Close the top of a small air cylinder, 48 times a year. The plug drops into a 15 mm seat and rests on a ledge where the bore narrows to 14.5 mm; the groove for a 15 x 1 mm internal circlip begins 2.9 mm above that ledge. It must hold 0.7 MPa from below without leaking, and a piston with a soft washer comes up against its underside with 73 N on every stroke. It has to come out again for service.

Air at 0.7 MPa on a 15 mm disc pushes up with 124 N, which the circlip carries. A plain disc 2.9 mm thick fills the space between ledge and clip, so it can hardly shuttle with each stroke. Treated as a simply supported plate it sees about 6 MPa, so 6061 is ample. It is turned and parted off from bar in one setting. For service the air is let off, and the circlip and the tool plate on the piston rod's lower end are taken off; left on, that plate meets the cylinder 2 to 3 mm past the top of the stroke, and the cap has to rise 5 to 10 mm. A long M4 screw in the rod's end then pushes the rod up by hand, and the piston pushes the cap out from below.

The little height left decides the seal. A 1 mm O-ring fits a groove 1.3 mm wide and leaves 0.8 mm of metal on each side; a 1.5 mm ring in its wider groove would leave those lips too thin. The groove's floor is 13.5 mm across, which squeezes the ring by a quarter in the 15 mm seat.

The outside is 14.95 mm for a sliding fit, and both edges are broken by 0.2 mm so they don't score the seat.

CAD program (build123d, mm):

```python
"""Lift cap."""

from build123d import *

BREAK = 0.2
SLIP = 0.05
LIFT_SEAT_D = 15
CAP_L = 2.9
CAP_GROOVE_W = 1.3
CAP_GROOVE_D = 13.5


def outline(corners, plane=Plane.XY):
    """A face through corners (u, v) or (u, v, radius)."""
    with BuildSketch(plane) as sketch:
        with BuildLine():
            Polyline(*[c[:2] for c in corners], close=True)
        make_face()
        for c in corners:
            if len(c) > 2 and c[2]:
                fillet(sketch.vertices().sort_by_distance(c[:2])[0], c[2])
    return sketch.sketch


def turned(profile):
    """A body of revolution about z through (diameter, z) or (diameter, z, radius)."""
    with BuildPart() as part:
        revolve(outline([(d / 2, *rest) for d, *rest in profile], Plane.XZ), Axis.Z)
    return part.part


def groove(d_from, d_to, z, width):
    """Profile points of a square groove about z, rising."""
    return [(d_from, z - width / 2), (d_to, z - width / 2), (d_to, z + width / 2), (d_from, z + width / 2)]


def rim(d, z0, z1, edge, *between):
    """Profile points of an outside diameter with both edges broken."""
    return [(d - 2 * edge, z0), (d, z0 + edge), *between, (d, z1 - edge), (d - 2 * edge, z1)]


outside = LIFT_SEAT_D - SLIP
with BuildPart() as part:
    add(turned([(0, 0), *rim(outside, 0, CAP_L, BREAK, *groove(outside, CAP_GROOVE_D, CAP_L / 2, CAP_GROOVE_W)), (0, CAP_L)]))

result = part.part
```
